- A safety hook: it stops a hitch's release handle from being pulled out until it has been lifted.
- Datum: where the underside of the handle's 25 mm tube crosses the inner face of the head's side wall; x inward, z up.
- The tube passes through a window in the wall, which is 6 mm thick. The window's lower end is rounded with a 14 mm radius, and its lowest point is at z −6.
- The handle rests on this part in the window. It can be lifted about 7 mm at the wall.
- Once lifted, it is pulled 122 mm outward. On snapping shut it can overrun 12 mm inward.
- The hand is well above the handle's hinge, so the handle should sink as it comes out.
- A tug of 250 N must be held.
- Rain and salt; 1,500 a year.

One flat profile does three jobs in turn along the tube, so I laser cut it from 6 mm S355 and weld it under the handle. It is 140 mm long.

The toe rests on the window's sill and is 5.7 mm deep, which holds the tube level. It reaches 14 mm outward from the wall's inner face, so it still lies on the sill after a 12 mm overrun.

The hook starts 2.5 mm inside the wall and hangs 5 mm lower than the toe. The 7 mm lift clears it with about 1.5 mm to spare. Against a 250 N tug it bears on 5 × 6 mm, only 8 MPa.

Behind the hook the keel tapers from 10.7 mm to 1.5 mm. As the handle is drawn out it slides down this slope, and the grip sinks toward the hinge's line.

It is powder coated together with the handle.

The model, in OpenSCAD:

```openscad
/* Handle lug. Origin: under the tube at the wall's inner face. It is drawn lying flat: y here is the brief's z, up,
and the thickness runs along z. HANDLE_Z (the tube's axis) and WINDOW_Z (the window's middle) are heights above
the head's pivot axis, not above this origin. The toe rests on the window's sill.
The keel tapers, so that the grip sinks toward the line of the handle's hinge as it is pulled. */

$fn = 96;

T = 6;  // the lug's thickness
HANDLE_D = 25;
HANDLE_Z = 11;
WINDOW_W = 28;
WINDOW_H = 38;
WINDOW_Z = 11.5;
LUG_GAP = 2.5;
LUG_CATCH = 5;
KEEL_END = 1.5;
STROKE = 122;
OVERRUN = 12;
TOE_R = 1;

r = WINDOW_W / 2;
toe = HANDLE_Z - HANDLE_D / 2 - (WINDOW_Z - WINDOW_H / 2 + r - sqrt(r * r - T * T / 4));
tip = -OVERRUN - 2;
tail = STROKE + 4;

module lug() {
    linear_extrude(T)
        polygon([
            [tip, 0],
            for (a = [180 : 360 / $fn : 270])
                [tip + TOE_R + TOE_R * cos(a), -toe + TOE_R + TOE_R * sin(a)],
            [LUG_GAP, -toe],
            [LUG_GAP, -toe - LUG_CATCH],
            [LUG_GAP + 20, -toe - LUG_CATCH],
            [tail, -KEEL_END],
            [tail, 0],
        ]);
}

lug();
```
